Design the upright for the sloping end frames of a school robot; each frame has two, so 20,000 are needed a year. Taking the middle of the upright as datum and y up its length, two crosspieces that hold a servo are bolted to it with M3 screws at y = ±25 and ±35 mm, 5 mm inboard of the centre line. Two tapped brackets tie it to the hull with M3 screws at y = -35, -25, 5 and 15, 5 mm outboard. When someone leans on the robot, the servo presses the upright inward with 19 N at about y = 30 and pulls it outward with 13 N at about y = -30. Pupils will also use the piece elsewhere, on a 10 mm grid of M3 holes.

Eight screws in two rows 10 mm apart set the piece: a strip 76 x 16 mm, with its outer hole centres 3 mm from the edges. Every fixing point lies on the 10 mm grid, so I drill the full pattern of 3.3 mm holes. The strip then fits left or right, either way up, and pupils can reuse it. A third row runs down the middle.

I choose 1.6 mm FR4, drilled and routed. The weakest place is the top bracket screw at y = 15, where three holes leave 16 - 9.9 = 6.1 mm. The load at y = 30 bends it with 19 N x 15 mm = 285 N mm. Over 6.1 x 1.6² / 6 = 2.6 mm³, that is 110 MPa, well inside what the laminate stands in bending.

CAD program (build123d, mm):

```python
"""Long strip, centred on the origin. Its length lies along x here, which is y in the brief."""

from build123d import *

PLATE = 1.6  # FR4 laminate
HOLE = 3.3  # clearance for M3
MARGIN = 3  # last hole to the edge
PLATE_CORNER = 1.5
LONG_SPAN = (70, 10)
PIN_HOLE = 1.0


def grid(span):
    """Holes along a plate: every 10 mm from both ends, and three at 5 mm in the middle."""
    return sorted({k - span / 2 for k in range(0, span + 1, 10)} | {-5, 0, 5})


def field(span):
    return [(x, y) for x in grid(span[0]) for y in grid(span[1])]


def outside(span):
    return span[0] + 2 * MARGIN, span[1] + 2 * MARGIN


size = outside(LONG_SPAN)
holes = field(LONG_SPAN)
corner = PLATE_CORNER
pins = ()

with BuildPart() as plate:
    with BuildSketch():
        RectangleRounded(*size, corner)
        if holes:
            with Locations(*holes):
                Circle(HOLE / 2, mode=Mode.SUBTRACT)
        if pins:
            with Locations(*pins):
                Circle(PIN_HOLE / 2, mode=Mode.SUBTRACT)
    extrude(amount=PLATE)

result = plate.part
```
